A round floor robot of 3.5 kg, 330 mm across, needs a front shell that feels obstacles. Heights are from the floor, places from the body's centre, y forward.

- It covers the front half and moves 4 mm rearward at up to 0.3 m/s; side hits must not jam it.
- Behind it stands a wall of radius 156.6. Two recesses in it, 15 mm wide about x = ±38 and open to the front, leave room for tabs back to y = 124 and down to height 69.4. The rear skirt begins at y = -6.
- A top disc of radius 152.5 has its upper face at 78.0 and its lower at 75.4.
- Two screws at x = ±38, y = 136 carry 6 mm sleeves that retain the shell, with free height from 69.4 to 72.0.
- Two sprung arms push on its inside at height 68, with 1 to 1.5 N each.
- A separate infrared window, 1.8 thick, sits flush from 31 to 60 high, wherever y exceeds 40. Eight sensors look out at 25, 35, 57, 79, 101, 123, 145 and 155°, counted from the cross axis.
- A separate lower edge is welded on at height 21. Its four lugs run in slots of the chassis, with 0.3 mm of play above and below, and take the tilt of a low hit.
- 50,000 a year.

The shell must take knocks, weld to its window and edge, and slide without jamming. Moulded PC-ABS, 2.3 mm thick, does all three.

- The top flange runs 0.5 mm above the disc and slides over it, whichever way the shell is hit.
- Two tabs hang from the flange and reach under the disc's edge. They are 2 mm thick, which leaves 0.3 mm above and below. Their slots are 10 mm long on 6 mm sleeves, so the slots themselves set the 4 mm travel.
- The ends stop at y = 0. After 4 mm of travel, 2 mm remain to the skirt.
- Five mullions, 4.4 mm wide at their top and 4.0 to 3.4 mm behind the window, bridge its opening and give it a face to be welded to. Three stand at 45, 90 and 135°, and two at the window's ends, all clear of the sensors.
- The outside leans in by 0.6° for the upward pull. Slides form the window's opening and the room over the tabs.

The part in build123d (millimetres):

```python
"""Bumper. Half ring with a raised rim. Its flange slides over the disc, whichever way it is hit; two slotted tabs retain it."""

from math import acos, atan2, cos, degrees, hypot, radians, sin, tan
from build123d import *

DRAFT = 0.6
SLOPE = tan(radians(DRAFT))
WALL = 2.0
R_BODY, R_SKIRT_IN, R_DISC = 165.0, 162.7, 152.5
R_FRONT = 156.6
Z_SKIRT = 21.0
Z_DECK = 75.4
HEIGHT = 98.0
Y_SKIRT = -6.0  # the skirt begins behind the bumper's ends
BUMP, Z_RIDGE, Z_FLANGE, FLANGE_T = 4.0, 81.0, 78.5, 1.2
Y_WINDOW, WINDOW_Z0, WINDOW_Z1, WINDOW_T = 40.0, 31.0, 60.0, 1.8
MULLIONS = (14.6, 45, 90, 135, 165.4)
R_MULLION = 161.7
TAB_X, TAB_W, TAB_Y, Z_TAB = 38.0, 13.0, 136.0, 69.7


def polar(r, angle, centre=(0, 0)):
    return centre[0] + r * cos(radians(angle)), centre[1] + r * sin(radians(angle))


def paired(*points):
    """Each point and its mirror image on the robot's left."""
    return [(side * x, y) for x, y in points for side in (1, -1)]


def rect(x0, x1, y0, y1, r=0.0):
    with BuildSketch() as sketch:
        with Locations(((x0 + x1) / 2, (y0 + y1) / 2)):
            RectangleRounded(abs(x1 - x0), abs(y1 - y0), r) if r else Rectangle(abs(x1 - x0), abs(y1 - y0))
    return sketch.sketch


def rects(w, h, *centres, r=0.0):
    with BuildSketch() as sketch:
        with Locations(*centres or [(0, 0)]):
            RectangleRounded(w, h, r) if r else Rectangle(w, h)
    return sketch.sketch


def discs(r, *centres):
    with BuildSketch() as sketch:
        with Locations(*centres or [(0, 0)]):
            Circle(r)
    return sketch.sketch


def outline(points, r=0.0):
    points = list(points)
    if sum(a[0] * b[1] - a[1] * b[0] for a, b in zip(points, points[1:] + points[:1])) < 0:
        points.reverse()
    with BuildSketch() as sketch:
        Polygon(*points, align=None)
        if r:
            fillet(sketch.vertices(), r)
    return sketch.sketch


def link(a, ra, b, rb):
    """Two circles and the tangents between them."""
    way, span = degrees(atan2(b[1] - a[1], b[0] - a[0])), hypot(b[0] - a[0], b[1] - a[1])
    spread = degrees(acos((ra - rb) / span))
    with BuildSketch() as sketch:
        with BuildLine():
            ThreePointArc(polar(ra, way + spread, a), polar(ra, way + 180, a), polar(ra, way - spread, a))
            Line(polar(ra, way - spread, a), polar(rb, way - spread, b))
            ThreePointArc(polar(rb, way - spread, b), polar(rb, way, b), polar(rb, way + spread, b))
            Line(polar(rb, way + spread, b), polar(ra, way + spread, a))
        make_face()
    return sketch.sketch


def twinned(shape):
    """A sketch and its mirror image on the robot's left."""
    with BuildSketch() as sketch:
        add(shape)
        mirror(about=Plane.YZ)
    return sketch.sketch


def around(shape, angles, centre=(0, 0)):
    with BuildSketch() as sketch:
        with Locations(*[Location(centre, angle) for angle in angles]):
            add(shape)
    return sketch.sketch


def prism(sketch, z0, z1, draft=DRAFT, plane=Plane.XY):
    """Solids that have the outline of a sketch, or of several, at z0 and narrow by the draft on their way to z1."""
    solids, way = [], Vector(0, 0, 1 if z1 > z0 else -1)
    for face in [face for one in (sketch if isinstance(sketch, list) else [sketch]) for face in one.faces()]:
        solid = Solid.extrude(Pos(Z=z0) * face, (0, 0, z1 - z0))
        if draft:
            sides = [f for f in solid.faces() if abs(f.normal_at().Z) < 0.5]
            solid = solid.draft(sides, Plane((0, 0, z0), z_dir=way), draft)
        solids.append(plane * solid)
    return Part() + solids


def spun(profile, at=(0, 0)):
    """A profile of (radius, height) revolved about an upright axis."""
    return Part() + Pos(*at) * Solid.revolve(Plane.XZ * outline(profile).face(), 360, Axis.Z)


def pad(sketch, z0, z1, draft=DRAFT, plane=Plane.XY):
    add(prism(sketch, z0, z1, draft, plane))


def pocket(sketch, z0, z1, draft=DRAFT, plane=Plane.XY):
    add(prism(sketch, z0, z1, draft, plane), mode=Mode.SUBTRACT)


SIDEWAYS = Plane.YZ  # sketched in y and z, extruded along x
AHEAD = (-200, 200, 0, 200)


def skirt_radius(r, z):
    """Skirt and bumper lean in by the draft above their lower edge."""
    return r - (z - Z_SKIRT) * SLOPE


def rim_end(y, z, way):
    """The rims of bumper and housing are chamfered where they face each other."""
    return prism(outline([(y - way, z - 3), (y + way * 3, z + 1), (y - way, z + 1)]), -200, 200, 0, SIDEWAYS)


def window_opening():
    """The window's outline, carried outward through the wall."""
    flare = [(158, WINDOW_Z0 + 0.15), (300, WINDOW_Z0 - 3), (300, WINDOW_Z1 + 3), (158, WINDOW_Z1 - 0.15)]
    return spun(flare) & prism(rect(-300, 300, Y_WINDOW, 300), 0, 80, 0)


def band(r_in, r_out, z0, z1):
    """A ring that leans in like the skirt."""
    return spun([(skirt_radius(r, z), z) for r, z in ((r_in, z0), (r_out, z0), (r_out, z1), (r_in, z1))])


BUMPER_INSIDE = [(R_DISC + 0.5, Z_FLANGE), (160.9, Z_FLANGE), (skirt_radius(R_SKIRT_IN, 76.8), 76.8), (R_SKIRT_IN, Z_SKIRT)]


def over_tabs():
    """The tabs hang from the flange, and pass under the disc's edge; the room between them opens rearward by the draft."""
    y0, y1, z = Y_SKIRT - 20, R_FRONT + 1, Z_TAB + WALL
    wedge = outline([(y0, z - (TAB_Y + BUMP - y0) * SLOPE), (y1, z + (y1 - TAB_Y - BUMP) * SLOPE), (y1, Z_FLANGE), (y0, Z_FLANGE + (y1 - y0) * SLOPE)])
    strips = twinned(rect(TAB_X - TAB_W / 2 - 0.1, TAB_X + TAB_W / 2 + 0.1, y0, 170))
    return prism(wedge, -60, 60, 0, SIDEWAYS) & prism(strips & discs(R_FRONT + 0.4), Z_TAB, HEIGHT, 0)


z_chamfer, z_band = 77.6, Z_FLANGE + FLANGE_T
with BuildPart() as part:
    add(spun([(R_BODY, Z_SKIRT), (skirt_radius(R_BODY, z_chamfer), z_chamfer), (162.2, Z_RIDGE), (160, Z_RIDGE), (158.8, z_band), (R_DISC + 0.8, z_band),
              *BUMPER_INSIDE]))
    add(prism(rect(*AHEAD), Z_SKIRT, Z_RIDGE + 1), mode=Mode.INTERSECT)
    add([window_opening(), rim_end(0.6, Z_RIDGE + 0.9, 1)], mode=Mode.SUBTRACT)
    # mullions behind the window, and tabs
    mullions = around(rect(159, 166, -2.2, 2.2), MULLIONS[1:-1]) + rects(8, 4.4, *paired(polar(R_SKIRT_IN, MULLIONS[0])))
    add(prism(mullions, Z_FLANGE + 0.5, Z_SKIRT) & band(R_MULLION, R_BODY - WINDOW_T, WINDOW_Z0 - 2, Z_FLANGE - 0.6))
    tabs = twinned(rect(TAB_X - TAB_W / 2, TAB_X + TAB_W / 2, TAB_Y - 6, 170, 3))
    pad(tabs & discs(159.4), Z_FLANGE, Z_TAB)
    add(over_tabs(), mode=Mode.SUBTRACT)
    pocket(twinned(link((TAB_X, TAB_Y + 0.3), 3.3, (TAB_X, TAB_Y + BUMP - 0.3), 3.3)), Z_TAB, Z_DECK, 0)

result = part.part
```
